A small plastic tray on top of a carrier's mast holds the radio receiver and is closed by a flat cover. It stands in rain and is hosed down. This part seals the joint.

- The tray's rim is 122 x 70 mm outside, with 3 mm outer corners, and 3 mm wide.
- Inside the corners stand four round screw posts, centred 6 mm from both outer edges, 9 mm across at rim height. From each a 5.6 mm spigot rises 1.0 mm above the rim, and the cover stops on it.
- Screws pass down through the spigots, so water must not get in round them either.
- The printed faces are slightly rough.
- The cover is flat underneath, but opens into a camera hood. Along 32 mm of one long side that opening reaches 0.5 mm over the rim.
- The cover is opened now and then for repairs.
- 200 a year.

The spigots fix the closed gap at 1.0 mm. Foam 1.5 mm thick is then pressed a third flat, which lets it fill the grain of printed faces while the screws still end hard on plastic. It must be a soft closed-cell EPDM foam: open cells would let water through at this squeeze, and a firm foam would bow the cover up between the screws, which stand up to 110 mm apart. A rubber cord would want a groove, and a 3 mm rim has no room for one.

The gasket follows the rim, 3 mm wide. Beside the hood's opening the cover bears on 2.5 mm of it, still more than the 1.6 mm that seals round each spigot. At each corner it grows a ring of 11 mm outside and 5.8 mm inside. The ring slips over the spigot and seals on the post's shoulder, so water coming down a screw hole stays out of the tray. The rings also locate the gasket, but only at its corners. On a long side 110 mm of limp strip lies between two spigots, and the 0.2 mm of slack in their rings lets it bow by √(3/8 x 110 x 0.2) = 2.9 mm, almost off the rim. So the foam must have a self-adhesive back, which holds it on the tray's rim whenever the cover goes on or comes off.

It is cut in one piece, so there is no butt joint to leak. At 200 a year a laser cuts it from sheet without a die. The sheet must be free of chlorine, so neoprene and blends with it are out: under the laser they give off hydrogen chloride.

CAD program (CadQuery, mm):

```python
"""Head gasket, drawn as cut. The origin lies 72 mm from one short outer edge and 52 mm from one long one; Z runs up from the tray's rim."""

import cadquery as cq

HEAD_X = (-72, 50)
HEAD_Y = (-52, 18)
HEAD_WALL = 3
HEAD_GASKET_T = 1.5
HEAD_SCREWS = [(x, y) for x in (HEAD_X[0] + 6, HEAD_X[1] - 6) for y in (HEAD_Y[0] + 6, HEAD_Y[1] - 6)]


def span(x, y, r):
    """A sheet of gasket between two x and two y, its corners rounded."""
    return (
        cq.Workplane("XY")
        .center((x[0] + x[1]) / 2, (y[0] + y[1]) / 2)
        .rect(x[1] - x[0], y[1] - y[0])
        .extrude(HEAD_GASKET_T)
        .edges("|Z")
        .fillet(r)
    )


def within(x, y, wall):
    return (x[0] + wall, x[1] - wall), (y[0] + wall, y[1] - wall)


eyes = cq.Workplane("XY").pushPoints(HEAD_SCREWS).circle(5.5).extrude(HEAD_GASKET_T)
holes = cq.Workplane("XY").pushPoints(HEAD_SCREWS).circle(2.9).extrude(HEAD_GASKET_T)

gasket = (
    span(HEAD_X, HEAD_Y, 3)
    .cut(span(*within(HEAD_X, HEAD_Y, HEAD_WALL), 2))
    .union(eyes)
    .cut(holes)
)

result = gasket
```
